Please design the guide for the sliding copper stem of a vacuum interrupter. It must also keep the bellows round that stem from buckling, as the bellows has air at 1.0 MPa absolute (0.9 MPa gauge) inside and vacuum outside.

Zero is the outer face of the steel end plate, inward positive:

- **End plate:** 70 mm bore, 0 to 18 mm.
- **Bellows:** 66 mm bore, 90 mm outside, from 18 to 278 mm. Its far end moves 60 mm toward the plate at up to 2 m/s.
- **Housing:** a recess of 84.2 mm, 0 to -14 mm. Beyond it lies a vented gallery 77 mm across.
- **Stem:** 50 mm, with a lengthwise slot for a 6 x 20 mm key pin, which the guide holds radially at -7 mm.

The stem carries 3,000 A and may reach 105 °C; no current may pass through the guide. The air inside the bellows must get in and out with each stroke. Yearly need: 900.

A metal guide would touch stem and housing and draw current through a loose sliding fit. PEEK insulates, slides on dry copper and stands 105 °C. It is turned from tube.

The sleeve is 65 mm outside, so the bellows can stray only 0.5 mm sideways before it is held. It ends at 208 mm. The open bellows comes down to 218 mm, which leaves 10 mm.

The bore of 50.2 mm gives the stem 0.1 mm all round before the guide is pressed in. Within the end plate the press fit takes about 0.03 mm of that. At 105 °C the steel also keeps the PEEK from growing outward, and about 0.03 mm is left. The stem still slides, but the bore mustn't be turned any smaller. A seat of 70.06 mm presses into the end plate, and the 84 mm flange, 14 mm thick, fills the housing's recess. A 6 mm radial hole in that flange holds the key.

Two grooves, 12 mm wide, run the whole length of the bore and open into the gallery. Together they give 111 mm². With the bellows' mean area at 4,780 mm² and the stem's at 1,960, air passes at 2 × 2,820 / 111 = 51 m/s, so it isn't choked. At least 2 mm of wall stays outside them, except at the sleeve's rounded tip.

The model, in FreeCAD:

```python
"""Stem guide. Its sleeve fills the bellows' bore, so that the gas can't buckle it. Two grooves let that gas out and in.
It lies along y, inward positive, with the end plate's outer face at y = -187."""

import math

import FreeCAD as App
import Part
from FreeCAD import Vector

Y, Z = Vector(0, 1, 0), Vector(0, 0, 1)
CONTACT_GAP = 60
BOTTLE_AT = 130
CERAMIC_L = 280
SHIELD_RING_T = 2
END_RIM, END_T, END_BORE = 18, 18, 70
BOTTLE_INSIDE = SHIELD_RING_T / 2 + CERAMIC_L + END_RIM
BOTTLE_FRONT = BOTTLE_AT - BOTTLE_INSIDE - END_T
STEM_D = 50
BELLOWS_BORE = 66
BELLOWS_L = 260
BELLOWS_AT = BOTTLE_FRONT + END_T
GUIDE_D = 84
GUIDE_T = 14
GUIDE_KEY_D = 6
GUIDE_REACH = BELLOWS_L - CONTACT_GAP - 10
GUIDE_PLAY = 1
GUIDE_VENT = (12, 29.5)
GUIDE_KEY_AT = BOTTLE_FRONT - GUIDE_T / 2

bore_r, seat_r, sleeve_r, front, end = STEM_D / 2 + 0.1, END_BORE / 2 + 0.03, (BELLOWS_BORE - GUIDE_PLAY) / 2, BOTTLE_FRONT - GUIDE_T, BELLOWS_AT + GUIDE_REACH
chamfer, fillet = 1, 3

# Half section as (radius, length), from the sleeve's rounded end round to its outside
points = [
    (sleeve_r - fillet, end),
    (bore_r + chamfer, end),
    (bore_r, end - chamfer),
    (bore_r, front),
    (GUIDE_D / 2 - chamfer, front),
    (GUIDE_D / 2, front + chamfer),
    (GUIDE_D / 2, BOTTLE_FRONT),
    (seat_r, BOTTLE_FRONT),
    (seat_r, BELLOWS_AT - 4),
    (sleeve_r, BELLOWS_AT),
    (sleeve_r, end - fillet),
]
points = [Vector(r, y, 0) for r, y in points]
middle = Vector(sleeve_r - fillet + fillet * math.cos(math.pi / 4), end - fillet + fillet * math.sin(math.pi / 4), 0)
rounding = Part.Arc(points[-1], middle, points[0]).toShape()
profile = Part.Face(Part.Wire(Part.makePolygon(points).Edges + [rounding]))
guide = profile.revolve(Vector(0, 0, 0), Y, 360)

vents = Part.makeBox(2 * GUIDE_VENT[1], end - front, GUIDE_VENT[0], Vector(-GUIDE_VENT[1], front, -GUIDE_VENT[0] / 2))
guide = guide.cut(vents)

key_hole = Part.makeCylinder(GUIDE_KEY_D / 2, GUIDE_D, Vector(0, GUIDE_KEY_AT, 0), Z)
guide = guide.cut(key_hole)

result = guide.removeSplitter()
Part.show(result)
```
